Wires in a relay socket are held under a plate that rides on the terminal screw. Design that plate; 7,000,000 are needed a year.

- The screw has a 5 mm head, a plain neck 2.4 across and 0.9 long, then M3 thread. The plate sits on the neck, must let the screw turn, and must never come off over the thread.
- One or two wires, up to 1.7 thick, lie on a flat brass pad 5.9 wide, one on each side of the screw. They must not creep sideways out of the clamp.
- The terminal's side walls stand 6.0 apart at the narrowest. A groove along each, level with the middle of a 1.7 wire, widens this to 6.44. A back wall stands 2.95 behind the screw's axis.
- The plate rises with the screw until it meets a cover with a 5.3 hole, which it must not pass.
- Clamping force about 1,170 N at 0.7 N m.
- Indoor cabinet, no rust.

A stamped plate of mild steel, 0.8 thick and zinc-plated, leaves 0.1 of play on the 0.9 neck, so the screw turns freely.

The hole is first pierced large enough to pass the thread. With the screw in place, a ring-shaped coining stroke on the underside, 0.28 deep, closes it to 2.55. That turns on the 2.4 neck but cannot pass the 3.0 thread, and no extra retaining piece is needed. The ring is 3.1 inside, so its punch passes over the thread; at 2.9 it would be 0.1 too tight. At 0.28 deep, so narrow a ring moves 1.77 mm³ of metal; at 0.24 it would move only 1.51.

In plan the plate is 5.4 x 5.9. It clears the back wall by 0.25, nearly fills the width between the side walls, so it cannot spin with the screw, and is too large for the 5.3 hole above.

The two side edges turn down by 20 degrees. They press on the outer shoulders of the wires and push them toward the screw. A 1.7 wire against the thread has its middle 2.35 from the axis, still under the 5 mm head. But the sloping edge touches the wire 2.64 from the axis, and the head bears only on the flat, which ends at 1.79. Each of two wires takes 585 N, which makes a bending moment of 585 x 0.85 = 500 N mm; the plate yields fully at 5.4 x 0.8² / 4 x 280 MPa = 240 N mm. At full torque the edges therefore bend up toward the head and lose part of their slope. The grooves in the side walls then stop a 1.7 wire with its middle 2.37 from the axis, still under the plate.

The model, in FreeCAD:

```python
"""Clamp plate."""

import FreeCAD as App
import Part
from FreeCAD import Vector
from math import cos, radians, sin, tan

CLAMP_L, CLAMP_T, CLAMP_R, CLAMP_HOLE = 5.4, 0.8, 0.4, 2.55
CLAMP_FLAT, LIP_L, LIP_ANGLE = 4, 0.85, 20  # turned-down edges keep the wire against the screw
LIP = [(CLAMP_FLAT / 2, CLAMP_T / 2), (CLAMP_FLAT / 2 + LIP_L * cos(radians(LIP_ANGLE)), CLAMP_T / 2 - LIP_L * sin(radians(LIP_ANGLE)))]
COIN_D, COIN_DEPTH = (3.1, 4.2), 0.28  # this ring closes the hole round the screw's neck; its punch passes over the thread


def skin(offset):
    """Edges of the bent sheet's section from lip to lip, at an offset from its centre line."""
    angle = radians(LIP_ANGLE)
    centre_radius = CLAMP_T + CLAMP_T / 2
    radius = centre_radius + offset
    bend_y = LIP[0][0] - centre_radius * tan(angle / 2)
    bend_z = LIP[0][1] - centre_radius

    # from the middle outwards: start, middle and end of the bend, then the lip's tip
    half = [(bend_y + radius * sin(a), bend_z + radius * cos(a)) for a in (0, angle / 2, angle)]
    half.append((LIP[1][0] + offset * sin(angle), LIP[1][1] + offset * cos(angle)))

    x = -CLAMP_L / 2
    left = [Vector(x, -y, z) for y, z in half]
    right = [Vector(x, y, z) for y, z in half]
    return [
        Part.LineSegment(left[3], left[2]).toShape(),
        Part.Arc(left[2], left[1], left[0]).toShape(),
        Part.LineSegment(left[0], right[0]).toShape(),
        Part.Arc(right[0], right[1], right[2]).toShape(),
        Part.LineSegment(right[2], right[3]).toShape(),
    ], left[3], right[3]


top, top_left, top_right = skin(CLAMP_T / 2)
bottom, bottom_left, bottom_right = skin(-CLAMP_T / 2)
section = Part.Wire(
    top
    + [Part.LineSegment(top_right, bottom_right).toShape()]
    + bottom[::-1]
    + [Part.LineSegment(bottom_left, top_left).toShape()]
)
part = Part.Face(section).extrude(Vector(CLAMP_L, 0, 0))
part = part.makeFillet(CLAMP_R, [e for e in part.Edges if abs(e.Length - CLAMP_T) < 0.01])

hole = Part.makeCylinder(CLAMP_HOLE / 2, 4 * CLAMP_T, Vector(0, 0, -2 * CLAMP_T))
part = part.cut(hole)

coin = Part.makeCylinder(COIN_D[1] / 2, 2 * COIN_DEPTH, Vector(0, 0, -COIN_DEPTH))
coin = coin.cut(Part.makeCylinder(COIN_D[0] / 2, 2 * COIN_DEPTH, Vector(0, 0, -COIN_DEPTH)))
part = part.cut(coin)

result = part.removeSplitter()
Part.show(result)
```
